Design the guard round a mower's blade disc. It moves up and down with the cutter. Datum: spindle axis, z = 0 at the blades, y to the tail.

- The blades sweep radius 90 mm; the disc reaches z = 10 and its hub, radius 18, z = 18.
- It hangs under the motor's housing, whose face is at z = 24, by six 2.9 mm screws on radius 32, at 30° and every 60°. A rubber foot, 1.5 mm thick, out to radius 40.6 and with 5.9 mm holes at the screws, must be squeezed to 1.2 mm between them.
- Casters sweep circles of 50 mm radius round (±105, −104). The chassis starts at y = 104, other parts at x = ±130.

Grass must reach the blades from the front and clippings leave behind, but no 12 mm test finger may enter. A stone can push any point of the lower edge with 80 N. 20,000 a year.

The guard is a hood with 3 mm walls that ends 5 mm below the blades. It passes the blade tips by about 3.7 mm in front and behind. Its front corners are cut at 45°, which keeps them just clear of the casters' circles.

Eight slots through the front and rear walls let grass in and clippings out. They are 10 mm wide, too narrow for the test finger, and reach 7 mm above the blades, so the grass in them is cut. The teeth between them are 12 mm wide. A stone at a tooth's tip gives 80 × 9 / 18 mm³ = 40 MPa where the 3 mm root radius begins; glass-filled polypropylene takes about twice that. It also takes up no water from wet clippings.

Six raised pads, 1.2 mm high, pass through the rubber's holes and set its squeeze. A ridge under the top, near radius 37, keeps it pressed between the screws. The walls lean by 3°, so the injection mould's halves can shut in the slots.

The model, in CadQuery:

```python
"""Shield. Its blades are at z = 45 (CUT_Z), so z here is 45 more than in the brief."""

from math import radians, tan
import cadquery as cq

DRAFT = 1
SHUT_OFF = 3  # degrees, where a mould's halves shut on each other
SMALL_CLEAR_D = 3.2
CUT_Z = 45
SHIELD, SHIELD_R, SHIELD_Z, SHIELD_T, SHIELD_FOOT = [(40, -97), (120, -17), (120, 57), (80, 97)], 40, CUT_Z + 19.8, 3, CUT_Z - 5
COMB_SLOTS, COMB_PITCH, COMB_GAP, COMB_TOP = 8, 22, 10, CUT_Z + 7
CUP_Z = CUT_Z + 24
CUP_SCREW_R = 32


def lean(height, draft=DRAFT):
    return abs(height) * tan(radians(draft))


def whole(half):
    """A symmetric outline from its left half, nose to tail."""
    return [*half, *((-x, y) for x, y in reversed(half))]


def outline(inset):
    """The shield's outline with round corners, moved inward; it turns 45 degrees at each corner."""
    k = inset * tan(radians(22.5))
    moves = [(-k, inset), (-inset, k), (-inset, -k), (-k, -inset)]
    points = whole([(x + dx, y + dy) for (x, y), (dx, dy) in zip(SHIELD, moves)])
    return cq.Sketch().polygon([*points, points[0]]).vertices().fillet(SHIELD_R - inset).reset()


def shield_body(under=0):
    """Leaning sides and a bevelled top, so far under the shield's outer face."""
    top, bevel = SHIELD_Z + SHIELD_T - under, 7 - under * 0.6
    height = top - bevel - SHIELD_FOOT
    shoulder = under + lean(height, SHUT_OFF)
    sides = (
        cq.Workplane("XY", origin=(0, 0, SHIELD_FOOT))
        .placeSketch(outline(under))
        .extrude(height, taper=SHUT_OFF)
    )
    bevelled = (
        cq.Workplane("XY", origin=(0, 0, top - bevel))
        .placeSketch(outline(shoulder))
        .extrude(bevel, taper=45)
    )
    return (
        sides.union(bevelled)
        .edges()
        .filter(lambda e: e.BoundingBox().zlen < 0.01 and e.Center().z > SHIELD_FOOT + 1)
        .fillet(1.5 * SHIELD_T - under)
    )


def comb_slots():
    """The grass stands up through them in front, and the clippings leave behind; they are too narrow for a finger."""
    return (
        cq.Workplane("XY", origin=(0, 0, SHIELD_FOOT))
        .rarray(COMB_PITCH, 1, COMB_SLOTS, 1)
        .rect(COMB_GAP, 220)
        .extrude(COMB_TOP - SHIELD_FOOT, taper=2)
        .faces(">Z")
        .edges("|Y")
        .fillet(SHIELD_T)
    )


top = SHIELD_Z + SHIELD_T

# keeps the rubber foot pressed between the screws
ring = (
    cq.Workplane("XZ")
    .polyline([(36.2, SHIELD_Z), (38.4, SHIELD_Z), (38.2, SHIELD_Z - 5.5), (36.4, SHIELD_Z - 5.5)])
    .close()
    .revolve(360, (0, 0, 0), (0, 1, 0))
)
cup_bosses = (
    cq.Workplane("XY", origin=(0, 0, top))
    .polarArray(CUP_SCREW_R, 30, 360, 6)
    .circle(5.8 / 2)
    .extrude(CUP_Z - top, taper=DRAFT)
)
cup_holes = (
    cq.Workplane("XY", origin=(0, 0, SHIELD_Z))
    .polarArray(CUP_SCREW_R, 30, 360, 6)
    .circle(SMALL_CLEAR_D / 2)
    .extrude(CUP_Z - SHIELD_Z)
)

result = (
    shield_body()
    .cut(shield_body(SHIELD_T))
    .cut(comb_slots())
    .cut(cq.Workplane("XY", origin=(0, 0, SHIELD_Z)).circle(46 / 2).extrude(SHIELD_T))
    .union(ring)
    .edges("%CIRCLE")
    .filter(lambda e: abs(e.Center().z - SHIELD_Z) < 0.01 and 36 < e.radius() < 39)
    .fillet(SHIELD_T / 3)
    .union(cup_bosses)
    .cut(cup_holes)
)
```
